On top of a robot's forearm, an air union and a tool socket need a firm, replaceable mount. Both screw in with an M12 × 1 thread 10 mm long and an 18 mm hexagon, and stand 40 mm apart, over 17 mm holes in the casting. Measured from the midpoint between them, the casting has a flat pocket 89 mm long and 35 wide, about 9 mm deep, with 5 mm corners and M3 threads at (±38, ±11); hoses and plugs get pulled by hand, splashes and dust must stay out, and the yearly need is 300.

The fittings need a thread that can be renewed when someone tears one out, so it sits in a small plate and not in the casting. The plate is 88 × 34 mm with 5 mm corners, which drops into the pocket with 0.5 mm of play all round.

It is 4 mm thick, so each M12 × 1 fitting engages four full turns. The remaining 6 mm of its thread hangs free in the casting's 17 mm hole.

6061-T6 sheet takes these fine threads and can be painted like the arm. A laser cuts the outline and the four 3.4 mm screw holes, and the two ports are then drilled and tapped in a vice.

The M3 screws stand 21 mm from the nearest port's centre. An 18 mm hexagon reaches 10.4 mm, so a socket wrench has room. Liquid gasket under the plate seals only that joint. The two ports and the M3 threads also lead into the forearm, so the fittings get liquid gasket under their hexagons and the screws get sealing thread locker.

The part in CadQuery (millimetres):

```python
"""Port plate. Its underside lies on z = 0, and the midpoint between the ports at x = 266, y = 0."""

import cadquery as cq

CLEARANCE = {3: 3.4, 4: 4.5, 5: 5.5, 6: 6.6, 8: 9}

PORT_PLATE = (222, 310, 17)
PORT_PLATE_T = 4
TOP_PORTS, PORT_SCREWS = [(246, 0), (286, 0)], [(x, y) for x in (228, 304) for y in (-11, 11)]


def port_blank():
    x0, x1, half = PORT_PLATE
    return (
        cq.Workplane("XY")
        .center((x0 + x1) / 2, 0)
        .rect(x1 - x0, 2 * half)
        .extrude(PORT_PLATE_T)
        .edges("|Z")
        .fillet(5)
    )


blank = port_blank()

result = (
    blank
    .copyWorkplane(cq.Workplane("XY", origin=(0, 0, PORT_PLATE_T)))
    .pushPoints(PORT_SCREWS)
    .hole(CLEARANCE[3])
    .copyWorkplane(cq.Workplane("XY", origin=(0, 0, PORT_PLATE_T)))
    .pushPoints(TOP_PORTS)
    .hole(12)  # ports M12 x 1
)
```
